Support for a small oil drum that stands beside a transformer's tap-changer turret.
- Drum: 180 mm outside, axis horizontal, 280 mm above the datum. Two supports carry it, 270 mm either side of its middle.
- Datum: the flat top of a steel angle that runs square to the drum's axis. Between its upright flange and its free edge, 30 mm of width is clear. The angle ends 45 mm beyond the drum's axis.
- The joints to drum and angle are permanent.
- Load: 17 litres of oil weigh 15 kg, and steel and breather about 17 kg. That is 32 kg, or 160 N on each support.
- Outdoors, in all weathers.
- 400 a year, too few for a press tool.

Each support carries only 160 N but has to bridge 190 mm between the angle and the drum's underside. One strip bent to an open U does this with two bends and no tool of its own. I take 30 x 5 mm flat bar in S235, which welds readily. Its width fills the clear flat of the angle.

The legs lean outward by about 10° and meet the drum as tangents, a little below its axis. The weight then passes from the welds straight down the legs, about 81 N in each. On 150 mm² that is 0.5 MPa, with hardly any bending. Upright legs at the foot's width would meet the drum at a slant, on their end edges only.

Each leg runs 10 mm past the line of contact, which leaves room for the weld. The inside bend radius is 6 mm. About 78 mm of the foot stays flat, and it ends 6 mm short of the angle's end, so the whole seat is supported.

CAD program (OpenSCAD, mm):

```openscad
// Drum cradle.

$fn = 96;

LID_TOP = 1632;
DRUM_Z = 1917;
DRUM_D = 180;
RAIL = 35;
RAIL_T = 5;
CRADLE_FOOT = 46;
CRADLE_BEND = 6;  // inside radius

// A U whose legs end as tangents on the drum.
rise = DRUM_Z - LID_TOP - 1.5 * RAIL_T;
reach = norm([CRADLE_FOOT, rise]);
radius = (DRUM_D + RAIL_T) / 2;
lean = asin(radius / reach) - atan2(CRADLE_FOOT, rise);
leg = reach * cos(asin(radius / reach)) + 10;
tip = [CRADLE_FOOT + leg * sin(lean), RAIL_T / 2 + leg * cos(lean)];

// The bend between the foot and the right leg.
turn = 90 - lean;
bend_radius = CRADLE_BEND + RAIL_T / 2;  // on the centre line
bend = [CRADLE_FOOT - bend_radius * tan(turn / 2), RAIL_T / 2 + bend_radius];

// One face of the strip, from the foot round the bend to the tip of the right leg.
function face(r) = let (steps = ceil($fn / 4)) [
    for (i = [0 : steps])
        let (a = -90 + turn * i / steps)
        bend + r * [cos(a), sin(a)],
    tip + (r - bend_radius) * [cos(lean), -sin(lean)]
];

function reverse(points) = [for (i = [len(points) - 1 : -1 : 0]) points[i]];

function mirrored(points) = [for (p = points) [-p[0], p[1]]];

module cradle_profile() {
    right = concat(face(CRADLE_BEND + RAIL_T), reverse(face(CRADLE_BEND)));
    polygon(concat(right, reverse(mirrored(right))));
}

rotate([90, 0, 90])
    linear_extrude(height = RAIL - RAIL_T, center = true)
        cradle_profile();
```
